This panel closes the rear of a kiosk's hollow plinth and lets an installer reach the floor anchors, outdoors, at 200 a year. Measured from the floor and the middle of the panel, the plinth's side bands give an outline 372 mm wide and 146 high with top corners of R18, the anchor plate fills the lowest 5 mm, the deck's underside is at 140, and a removable cover of 280 x 104 mm, centred at 70, has M4 screws 130 to each side and 32 above and below its centre. The anchors stand 150 mm to each side, 35 and 215 mm inside the panel, and a push on the kiosk's head presses the panel onto the floor with up to 1.6 kN.

The panel has to carry 1.6 kN down to the floor and still leave a large opening. I laser cut it flat from 2 mm DC01 and weld it to the bands, deck and anchor plate.

The hatch is 240 x 84 mm with R10 corners. The cover laps it by 20 mm at the sides and 10 above and below. Beside the hatch 66 mm of sheet remains at each end, less a 5.4 mm screw hole, so the stress there is 1600 / (2 × 60.6 × 2) = 7 MPa. The strip above the hatch works harder, because the deck brings most of the load down over the opening. It is 34 mm high; taken alone, as a beam on two supports with the whole load spread over 240 mm, it sees (1600 × 240 / 8) / (2 × 34² / 6) = 125 MPa. That is close to the 140 MPa at which the softest DC01 yields, but the deck welded along the strip stiffens it and lowers the stress. The anchors lie 30 mm beyond the hatch's sides; an installer reaches them with a ratchet held at an angle.

M4 threads cut in 2 mm sheet would have fewer than three turns. Four holes of 5.4 mm take clinch nuts instead, 7 mm clear of the hatch's edge. Their threads are masked when the welded plinth is coated.

The model, in CadQuery:

```python
"""Plinth back."""

import cadquery as cq

HEAVY = 2
CLINCH = (5.4, 7.9, 2)  # M4 clinch nut: shank, body, height
PLINTH_W = 372
PLINTH_H = 146
PLINTH_R = 18
HATCH, HATCH_Z, HATCH_LAP = (240, 84), 70, 20


def both(half, middle=0):
    return middle - half, middle + half


def grid(us, vs):
    return [(u, v) for u in us for v in vs]


HATCH_SCREWS = grid(both((HATCH[0] + HATCH_LAP) / 2), both(HATCH[1] / 2 - HATCH_LAP / 2))

plinth = (
    cq.Workplane("XZ")
    .center(0, PLINTH_H / 2)
    .rect(PLINTH_W, PLINTH_H)
    .extrude(HEAVY)
    .edges("|Y and >Z")
    .fillet(PLINTH_R)
)

# hatch to the floor anchors
hatch_plane = cq.Workplane("XZ", origin=(0, 0, HATCH_Z))
hatch = hatch_plane.rect(*HATCH).extrude(HEAVY).edges("|Y").fillet(10)
screws = (
    cq.Workplane("XZ", origin=(0, 0, HATCH_Z))
    .pushPoints(HATCH_SCREWS)
    .circle(CLINCH[0] / 2)
    .extrude(HEAVY)
)

result = plinth.cut(hatch).cut(screws)
```
